A cap covers the electronics on the back of a robot arm's joint, and this seal keeps rain out under its rim. The rim runs over two faces at right angles. On the flat back of the housing it follows a half circle of 33 mm radius round the joint's axis, then two straight sides to an upright face 34 mm beyond that axis. On the upright face it closes over a second half circle of 33 mm radius, centred 4 mm above the back. The rim is 2 mm wide and stops 1 mm short of both faces. These meet in a sharp corner, and the rim's own corner there is bevelled by 1 mm. Screw bosses 8.4 mm across stand inside, 26.5 mm beyond the axis and 23 mm to either side. The cap comes off for service. 160 seals are needed a year.

A seal in two pieces would leave joints in the corners, just where water runs. This one is a closed flat ring with two round ends and straight sides, cut by laser from foam sheet and folded once. One half lies on the back, the other on the upright face, and the corners have no seam. But the fold has an outside radius of 3 mm and the housing's corner is sharp, so on either side the foam alone leaves a hollow 1.2 mm deep behind it, and water can run in through it. Each hollow is therefore filled with a bead of sealant over the band's whole width, and the fold is laid on it while it is wet, but not pressed into the corner: the rim's bevel stands 2.1 mm from there, more than the foam's thickness. The cap goes on only once the sealant has set; the bevel then squeezes the fold against it. The model shows the foam only.

Flat, it measures about 100 x 65 mm, so no moulding tool is needed. The foam is 1.5 mm thick, and the rim squeezes it to 1 mm, a third of its height.

The band is 3.5 mm wide and starts 0.5 mm inside the housing's edge, or 0.26 mm along the back's straight sides, so that it doesn't show or catch. Inward it ends 1.8 mm from the screw bosses. It is glued to the housing and stays there when the cap comes off.

The part in build123d (millimetres):

```python
"""Large cap gasket."""

from dataclasses import dataclass
from functools import cache
from build123d import *

@dataclass(frozen=True)
class JointSize:
    name: str
    dia: float  # housing
    gear: float  # reducer, with its crossed-roller bearing
    gear_pcd: float
    spline: float  # flexspline's cup
    boss: float  # on the cup's floor
    cup: float  # from the boss's face to the circular spline
    teeth: float  # circular spline's width
    ring: float  # output ring, which pilots the next link
    gear_screw: int  # length
    out_pcd: float
    out_screw: int
    stator: float
    air: float  # stator's bore
    core: float  # stator's stack
    coil: float  # winding head
    spigot: float  # between links
    roll: float  # from a corner housing's axis to the next joint's output face
    ratio: int

    @property
    def gear_len(self):
        return BOSS_FACE + self.cup + self.teeth

    @property
    def seat(self):  # shoulder under the adapter plate
        return self.gear_len + PLATE_RIM

    @property
    def stack_end(self):  # the large winding head goes round the adapter plate's hub
        return (self.seat + 1 if self.air > PLATE_HUB_D else self.gear_len + PLATE_HUB + 0.5) + self.coil + self.core

    @property
    def wall(self):  # inner face of the back wall
        return self.stack_end + self.coil + 1

    @property
    def back(self):
        return self.wall + BACK_WALL

    @property
    def reach(self):  # from the output face to the axis of a corner housing's stub
        return self.back + CAP_SKIRT

    @property
    def stub(self):  # from a corner housing's axis to the shoulder of its spigot
        return self.dia / 2 + 1 + STUB_RING


LARGE = JointSize("Large", dia=66, gear=60, gear_pcd=54, spline=43, boss=27.2, cup=20, teeth=6.5, ring=40, gear_screw=40, out_pcd=27, out_screw=5,
                  stator=48, air=34, core=20, coil=3, spigot=60, roll=119, ratio=120)
BOSS_FACE = 12.5
PLATE_RIM, PLATE_HUB, PLATE_HUB_D, BACK_WALL = 3, 6.5, 29, 7
STUB_RING = 6
CAP_SKIRT = 4
GASKET_T = 1.5
GASKET_W = 3.5


def gasket_outline(j, straight):
    """Half of the gasket as it lies flat: a U, open toward +x, its legs this long."""
    r = j.dia / 2 - 0.5
    with BuildSketch() as outline:
        Circle(r)
        Circle(r - GASKET_W, mode=Mode.SUBTRACT)
        Rectangle(j.dia, j.dia, align=(Align.MIN, Align.CENTER), mode=Mode.SUBTRACT)
        with Locations([(0, side * (r - GASKET_W / 2)) for side in (-1, 1)]):
            Rectangle(straight, GASKET_W, align=(Align.MIN, Align.CENTER))
    return outline.sketch


@cache
def make_cap_gasket(j):
    """A flat foam ring, folded once: one half lies on the housing's back, the other on the upright face.

    Behind each fold, a bead of sealant fills the housing's sharp corner; it is not drawn.
    """
    r, face, fold = j.dia / 2 - 0.5, j.dia / 2 + 1, 2 * GASKET_T
    with BuildPart() as gasket:
        extrude(gasket_outline(j, face - fold), GASKET_T)
        extrude(Plane((face, 0, CAP_SKIRT), x_dir=(0, 0, -1), z_dir=(-1, 0, 0)) * gasket_outline(j, CAP_SKIRT - fold), GASKET_T)
        for side in (-1, 1):
            y = side * (r - GASKET_W / 2)
            with BuildSketch(Plane.YZ.offset(face - fold)):
                with Locations((y, GASKET_T / 2)):
                    Rectangle(GASKET_W, GASKET_T)
            revolve(axis=Axis((face - fold, 0, fold), (0, -1, 0)), revolution_arc=90)
    return gasket.part


result = make_cap_gasket(LARGE)
```
